The motor at our robot's elbow needs a cover against coolant and knocks; 1,500 a year, in the robot's yellow.

Origin: the motor's axis and mounting face. The motor is 90 mm square and 167 mm long. Its two plugs point forward, 90 and 125 mm out and 18 mm below the axis, and their cables are already connected when the cover goes on.

The casing behind the motor ends 4 mm out. M5 seats are ready: two facing rearward, 76 mm behind the axis, 56 above and below it; one facing up, 117 above and 10 behind; one facing down, 111 below and 30 forward. All lie 17 to 19 mm out. The casing reaches only 83 mm below the axis; under it a sheet screen, 7 to 9 mm out, closes the cover's mouth and carries the lowest seat.

A box begins 89 mm forward, and another motor hangs 124 mm above the axis. A cable bundle climbs past the upper front corner, through 78 forward, 70 up, and 54 forward, 126 up.

A shell 174 mm deep with sloping sides would need much welding in sheet metal. At 1,500 a year a mould pays, and ABS coloured right through needs no paint.

The walls are 3.5 mm all over, so they cool evenly, and lean by 1.5 degrees to leave the mould. The walls pass 0.4 to 0.7 mm outside the screw seats and stays 3 mm from the box and from the upper motor. Its upper front corner is cut off for the cable bundle. The rim stands 2 mm off the casing, and the closed end leaves 9.5 mm behind the motor.

A slot runs from the rim along the front wall to 164 mm, so the cover slides on over the connected cables. It narrows from 52 to 44 mm and opens at the rim, so the mould can form it without a slide. The four 5.5 mm screw holes lie across the draw; they are drilled in a jig afterwards, which saves slides too.

The model, in FreeCAD:

```python
"""Elbow cover."""

import FreeCAD as App
import Part
from FreeCAD import Vector
from math import radians, sin, tan

X, Y, Z = Vector(1, 0, 0), Vector(0, 1, 0), Vector(0, 0, 1)
CLEAR = {3: 3.4, 4: 4.5, 5: 5.5, 6: 6.6, 8: 9, 10: 11, 12: 13.5, 16: 18}
COVER_WALL, COVER_DRAFT = 3.5, 1.5
ELBOW_COVER_Y = (6, 180)
ELBOW_COVER = [(-80, -116, 34), (86, -116, 34), (86, 20, 40), (34, 121, 20), (-36, 121, 20), (-80, 68, 24)]


def outline(plane, corners):
    """A wire on a plane through corners (x, y) or (x, y, radius)."""
    points = [plane.multVec(Vector(c[0], c[1], 0)) for c in corners]
    turns = []
    for k, corner in enumerate(corners):
        here, radius = points[k], corner[2] if len(corner) > 2 else 0
        if not radius:
            turns.append([here])
            continue
        back, on = (points[k - 1] - here).normalize(), (points[(k + 1) % len(points)] - here).normalize()
        half = back.getAngle(on) / 2
        crown = here + (back + on).normalize() * (radius / sin(half) - radius)
        turns.append([here + back * (radius / tan(half)), crown, here + on * (radius / tan(half))])
    edges = []
    for turn, following in zip(turns, turns[1:] + turns[:1]):
        if len(turn) == 3:
            edges.append(Part.Arc(*turn).toShape())
        edges.append(Part.LineSegment(turn[-1], following[0]).toShape())
    return Part.Wire(edges)


def side(y):
    """The x-z plane at that y."""
    return App.Placement(Vector(0, y, 0), App.Rotation(X, 90))


def across(x):
    """The y-z plane at that x."""
    return App.Placement(Vector(x, 0, 0), App.Rotation(Vector(1, 1, 1), 120))


def drilled(way, spots, d, depth):
    """Drills for holes whose mouths look along way."""
    return [Part.makeCylinder(d / 2, depth, spot - way * depth, way * -1) if False else
            Part.makeCylinder(d / 2, depth, spot - way * depth, way) for spot in spots]


ELBOW_COVER_SCREWS = [(-80 + COVER_WALL + 0.7, 17, z) for z in (-56, 56)]
ELBOW_TOP_SCREW = Vector(-10, 17, 121 - COVER_WALL - 0.7)


def inset(corners, by):
    """A counter-clockwise outline drawn in by the same amount all round."""
    points, result = [Vector(c[0], c[1], 0) for c in corners], []
    for k, (x, y, radius) in enumerate(corners):
        before, after = (points[k] - points[k - 1]).normalize(), (points[(k + 1) % len(points)] - points[k]).normalize()
        shift = Z.cross(before + after) * (by / (1 + before.dot(after)))
        result.append((x + shift.x, y + shift.y, radius - by if before.cross(after).z > 0 else radius + by))
    return result


def elbow_cover_body(wall=0):
    """The drafted block with its far edge rounded, drawn in by wall."""
    rim, face = ELBOW_COVER_Y
    top = face - wall
    draw_in = (top - rim) * tan(radians(COVER_DRAFT))
    body = Part.makeLoft([outline(side(rim), inset(ELBOW_COVER, wall)),
                          outline(side(top), inset(ELBOW_COVER, wall + draw_in))], True, True)
    far_edges = [e for e in body.Edges if e.CenterOfMass.y > top - 0.01]
    return body.makeFillet(12 - wall, far_edges)


ELBOW_COVER_NOTCH = [(0, -46), (164, -42, 8), (164, 2, 8), (0, 6)]  # toward the junction box
ELBOW_BOTTOM_SCREW = Vector(30, 19, ELBOW_COVER[0][1])
ELBOW_COVER_CUTS = {"screw holes": drilled(-X, [Vector(-80, y, z) for _, y, z in ELBOW_COVER_SCREWS], CLEAR[5], 5),
                    "top hole": drilled(Z, [ELBOW_TOP_SCREW + Z * (COVER_WALL + 0.7)], CLEAR[5], 5),
                    "bottom hole": drilled(-Z, [ELBOW_BOTTOM_SCREW], CLEAR[5], 5)}

cover = elbow_cover_body().cut(elbow_cover_body(COVER_WALL))
cover = cover.cut(Part.Face(outline(across(70), ELBOW_COVER_NOTCH)).extrude(X * 20))
for drills in ELBOW_COVER_CUTS.values():
    cover = cover.cut(drills)

result = cover
Part.show(result)
```
